Design the intermediate shaft of a two-stage helical gearbox. It takes torque from a first wheel and drives the output wheel. Depths are from the gearbox's front plane.

- Output wheel: 71 teeth, module 1.75, left-hand helix 11.87°, shift -0.3, at 37 to 69, axis 76 mm away. Ratio: about 5.
- First wheel: 30 mm bore, at 81 to 99, right-hand teeth, keyway for an 8 x 7 x 14 key. It is held warm in the housing while the chilled shaft drops through it, front end first.
- Roller bearings: 17 x 40 x 16 at 13, and 20 x 47 x 14 at 101.
- Torque: 73 N m at peak, both ways, at 760 rpm. The front bearing then takes about 4.2 kN.
- The shafts bend slightly under load; the teeth must not bear on their ends.
- Splashed with gear oil. Yearly need: 5,000.

A ratio of 5 against 71 teeth gives 14. That pinion is too small for a bore, so its teeth are cut on the shaft itself. Shifted by +0.3, it measures 29.6 mm over its tips and so just passes the first wheel's 30 mm bore.

The teeth need a hard skin over a tough core: 16MnCr5, turned, hobbed and carburised, with journals and wheel seat ground. At the tooth roots, 21.7 mm across, bending is 4.2 kN x 32 mm, or about 134 MPa. The necks beside the teeth are 21.5 mm, just under the roots, so the hob runs out freely at the front. Behind the teeth the wheel's seat begins after 14 mm and stands 4.2 mm above the roots, so take a 50 mm hob: at that height it reaches 13.8 mm past the teeth, where one of 63 mm would reach 15.7 mm and cut into the seat.

The helix is right-handed like the first wheel's, so the thrusts partly cancel. The flanks fall away by 0.0008 mm per mm each way from a ridge near mid-face, cut in two passes, which keeps load off the ends. The teeth are 33 mm long and overlap the wheel by half a millimetre at each end.

The wheel's seat is 30.04 mm, for a grip once both are at one temperature. A 35 mm collar stops wheel and rear bearing.

The part in FreeCAD (millimetres):

```python
"""Pinion shaft."""

import math
import FreeCAD as App
import Part
from FreeCAD import Vector

MID_X = -76                     # intermediate axis
BACKLASH = 0.06                 # taken off each tooth


class Gear:
    def __init__(self, module, teeth, helix, shift, start, end, ridge=0, fall=0):
        self.module, self.teeth, self.helix, self.shift = module, teeth, helix, shift
        self.start, self.end, self.ridge, self.fall = start, end, ridge, fall


HELIX_2 = math.degrees(math.acos(1.75 * (14 + 71) / 2 / -MID_X))
WHEEL_1_END = 99
PINION_2 = Gear(1.75, 14, HELIX_2, 0.3, 36.5, 69.5, ridge=52, fall=0.0008)    # same hand as the first wheel, on the same shaft, so that the thrusts partly cancel
MID_FRONT_BORE, MID_FRONT_WIDTH = 17, 16
MID_REAR_BORE, MID_REAR_WIDTH = 20, 14
MID_BEARING_Z = (13, 101)
K5 = 0.01                       # oversize of bearing journals
WARM = 0.04                     # first wheel: at 150 C, with the shaft at -40 C, this turns into 0.025 of play, and the shaft drops through
LEAD_IN = 0.5
MID_KEY_WIDTH, MID_KEY_LENGTH, MID_KEY_SHAFT_DEPTH, MID_KEY_MIDDLE = 8, 14, 4, 91.5
MID_SEAT_D, MID_SEAT_Z, MID_NECK_D, MID_COLLAR_D = 30, 83.5, 21.5, 35


def polar(radius, angle):
    return Vector(radius * math.cos(math.radians(angle)), radius * math.sin(math.radians(angle)), 0)


def rise(length, angle):
    return length * math.tan(math.radians(angle))


def half_section(points):
    """The (radius, z) outline of a round piece."""
    corners = [Vector(r, 0, z) for r, z in points]
    return Part.Face(Part.makePolygon(corners + corners[:1]))


def stepped(start, steps, lead=LEAD_IN):
    """The (radius, z) skin of a shaft from its (diameter, end) steps, with a lead-in on each outside corner."""
    points, z = [], start
    sizes = [0, *(d for d, _ in steps), 0]
    for before, (d, end), after in zip(sizes, steps, sizes[2:]):
        first, last = min(lead, (d - before) / 4), min(lead, (d - after) / 4)
        points += [(d / 2 - first, z), (d / 2, z + first)] if first > 0 else [(d / 2, z)]
        points += [(d / 2, end - last), (d / 2 - last, end)] if last > 0 else [(d / 2, end)]
        z = end
    return points


def keyseat(width, length, shaft_depth, middle, shaft_d):
    """The outline of a parallel key, on the floor of its seat on the +x side."""
    x, y = shaft_d / 2 - shaft_depth, width / 2
    low, high = middle - length / 2, middle + length / 2
    a, b = Vector(x, y, low + y), Vector(x, y, high - y)
    c, d = Vector(x, -y, high - y), Vector(x, -y, low + y)
    return Part.Face(Part.Wire([
        Part.LineSegment(a, b).toShape(),
        Part.Arc(b, Vector(x, 0, high), c).toShape(),
        Part.LineSegment(c, d).toShape(),
        Part.Arc(d, Vector(x, 0, low), a).toShape(),
    ]))


def pitch_r(gear):
    return gear.module * gear.teeth / 2 / math.cos(math.radians(gear.helix))


def tip_d(gear):
    return 2 * (pitch_r(gear) + gear.module * (1 + gear.shift))


def twist(gear, z):
    """How far a tooth has wound round the axis at depth z."""
    return math.degrees(rise(z - gear.start, gear.helix) / pitch_r(gear))


def relief(gear, z):
    """How far each flank has fallen away on the pitch circle at depth z."""
    return gear.fall * abs(z - gear.ridge)


def spline(points):
    curve = Part.BSplineCurve()
    curve.interpolate(points)
    return curve.toShape()


def toothed_outline(gear, relieved):
    """20 degree involute teeth; one points along +x."""
    r, tip = pitch_r(gear), tip_d(gear) / 2
    root = tip - 2.25 * gear.module
    pressure = math.atan(rise(1, 20) / math.cos(math.radians(gear.helix)))
    base = r * math.cos(pressure)
    involute = lambda angle: math.tan(angle) - angle
    half = lambda at: math.degrees((math.pi / 2 + 2 * rise(gear.shift, 20)) / gear.teeth - (BACKLASH / 2 + relieved) / r
                                   + involute(pressure) - involute(math.acos(min(base / at, 1))))
    radii = [root + (tip - root) * f for f in (0, 0.2, 0.45, 0.7, 1)]
    rising, falling = [polar(at, -half(at)) for at in radii], [polar(at, half(at)) for at in radii[::-1]]
    tooth = [
        spline(rising),
        Part.Arc(rising[-1], Vector(tip, 0, 0), falling[0]).toShape(),
        spline(falling),
        Part.LineSegment(falling[-1], polar(root, 360 / gear.teeth - half(root))).toShape(),
    ]
    return Part.Wire([edge.rotated(Vector(0, 0, 0), Vector(0, 0, 1), 360 * k / gear.teeth)
                      for k in range(gear.teeth) for edge in tooth])


def helical_teeth(gear):
    depths = [gear.start + (gear.end - gear.start) * k / 4 for k in range(5)]
    outlines = []
    for z in depths:
        outline = toothed_outline(gear, relief(gear, z))
        outline.Placement = App.Placement(Vector(0, 0, z), App.Rotation(Vector(0, 0, 1), twist(gear, z)))
        outlines.append(outline)
    return Part.makeLoft(outlines, True, False, False, 8)


MID_STEPS = [(MID_FRONT_BORE + K5, MID_BEARING_Z[0] + MID_FRONT_WIDTH), (MID_NECK_D, MID_SEAT_Z), (MID_SEAT_D + WARM, WHEEL_1_END),
             (MID_COLLAR_D, MID_BEARING_Z[1]), (MID_REAR_BORE + K5, MID_BEARING_Z[1] + MID_REAR_WIDTH)]


def solid_shaft(start, steps):
    return half_section([(0, start), *stepped(start, steps), (0, steps[-1][1])])


shaft = solid_shaft(MID_BEARING_Z[0], MID_STEPS).revolve(Vector(0, 0, 0), Vector(0, 0, 1), 360)
seat = keyseat(MID_KEY_WIDTH, MID_KEY_LENGTH, MID_KEY_SHAFT_DEPTH, MID_KEY_MIDDLE, MID_SEAT_D)
shaft = shaft.cut(seat.extrude(Vector(10, 0, 0)))
shaft = shaft.fuse(helical_teeth(PINION_2))

result = shaft
Part.show(result)
```
